- Two of these hold a hard drive's magnet yokes apart, and each carries a rubber stop for the swinging coil; 6,000,000 a year.
- Heights from the inner face of the first yoke: the second yoke's inner face is at 9.0 mm.
- Both yokes are 3.0 mm thick, with a 4.1 mm hole on the post's axis that must locate them.
- An M2.5 screw runs right through yokes and post and draws them onto the base.
- Stop: a rubber sleeve, 6 mm inside, 8 outside and 9 long.
- Loads: the magnets pull the yokes together with about 62 N, shared by two posts; the coil leans on the stop with 3.5 N.
- The yokes are close to magnetic saturation, so any extra path for flux is welcome.
- Clean, dry helium, 5 to 60 °C.

A shouldered pin does all the jobs. The body is 6 mm across and 9.0 long, which sets the yokes' distance and fits the rubber sleeve. Its shoulders have 15 mm² each, so the magnets' 31 N a post presses them with only 2 MPa. The screw's preload is the real load: about 900 N for a stainless M2.5, which adds 60 MPa. Even mild steel yokes bear that, since they yield at 140 MPa or more.

At each end a 4.0 mm spigot enters the yoke's 4.1 hole and locates it. The spigots are 1.5 long, half the yoke's thickness, so the screw clamps the yokes on the shoulders and never on the spigot's end. Small lead-ins help both ends into their holes.

The through bore is 2.8, which clears the M2.5 screw and leaves 0.6 of wall in the spigots.

I choose stainless 430: it is ferritic, so the post returns part of the flux between the yokes, and it needs no plating. Without undercuts it can be cold-headed from wire, then drilled.

The model, in CadQuery:

```python
"""Post."""

import cadquery as cq


def stepped(start, *steps):
    """A shaft's profile from (diameter, z of its end) steps, with a lead-in at each end."""
    points = [(d / 2, z) for (d, end), begin in zip(steps, [start, *[z for _, z in steps]]) for z in (begin, end)]
    (r0, z0), (r1, z1) = points[0], points[-1]
    return [(r0 - 0.1, z0), (r0, z0 + 0.25), *points[1:-1], (r1, z1 - 0.5), (r1 - 0.2, z1)]


POST_D = 6
POST_BORE = 2.8
POST_L = 9
SPIGOT_D = 4
SPIGOT_L = 1.5
POST_PROFILE = stepped(-SPIGOT_L, (SPIGOT_D, 0), (POST_D, POST_L), (SPIGOT_D, POST_L + SPIGOT_L))
profile = [(POST_BORE / 2, -SPIGOT_L), *POST_PROFILE, (POST_BORE / 2, POST_L + SPIGOT_L)]
at = (0, 0)

result = (
    cq.Workplane("XZ")
    .polyline(profile)
    .close()
    .revolve(360, (0, 0, 0), (0, 1, 0))
    .translate((*at, 0))
)
```
